- Two of these hold a machine's rear wall down on its table, at 550 mm left and right of the middle; 80 a year.
- The wall is 50 thick and stands upright on the table, which is 30 thick. Ties to a front wall have already set its place, and the cleat must not pull it away from there.
- Load to design for: when a cutter strikes upward, its crank pin takes 88 kN, 83 mm ahead of the front bearing. The rear one, 296 further back, lifts the wall with 88 × 83/296 = 25 kN. This acts 140 right of the middle, so the right cleat takes 25 × 690/1100 = 16 kN, if the ties give no help.
- All screws are put in from behind the wall, with a straight hexagon key.
- Oil mist under a hood.

Joining an upright face to a level one calls for an angle, and rolled angle of S235 can be bought. A 120 mm length of 100 × 100 × 12 is sawn off, drilled in a jig and painted.

Each leg has two M16 screws, 64 apart and 60 from the heel. Nearer in, the heads of the two legs would get in each other's way; at 40 they would touch. At 60 the key has a straight path to all four.

The holes are 17.5 mm. That play lets the angle slide up to both faces before it is tightened. It doesn't help where the angle is out of square, and a rolled one may be so by 1 mm over a leg of 100: the screws would then pull on the wall. So the level leg is tightened first, and any gap at the upright leg's screws is filled with shims before these are tightened. Then the wall stays where the ties put it.

The level leg bends between its screws and the upright leg, over 48 mm. Both ends are held flat, so the moment is 16 kN × 48/2 = 384 N m. Through the screw holes 85 × 12²/6 = 2040 mm³ are left, which makes 188 N/mm², against a yield of 235. A leg of 8 mm would yield.

The model, in OpenSCAD:

```openscad
// Wall cleat.

$fn = 96;

eps = 0.01;

CLEAR_16 = 17.5;
leg = 100;
t = 12;
length = 120;
CLEAT_SCREWS = [[-32, 60], [32, 60]];

// A hole from z = 0 down to -depth, open at both ends.
module bored(d, depth) {
    translate([0, 0, -depth - eps])
        cylinder(d = d, h = depth + 2 * eps);
}

module cleat() {
    difference() {
        rotate([90, 0, 90])
            linear_extrude(length, center = true)
                polygon([[0, 0], [leg, 0], [leg, t], [t, t], [t, leg], [0, leg]]);

        for (p = CLEAT_SCREWS) {
            translate([p[0], p[1], t])
                bored(CLEAR_16, t);
            translate([p[0], t, p[1]])
                rotate([-90, 0, 0])
                    bored(CLEAR_16, t);
        }
    }
}

cleat();
```
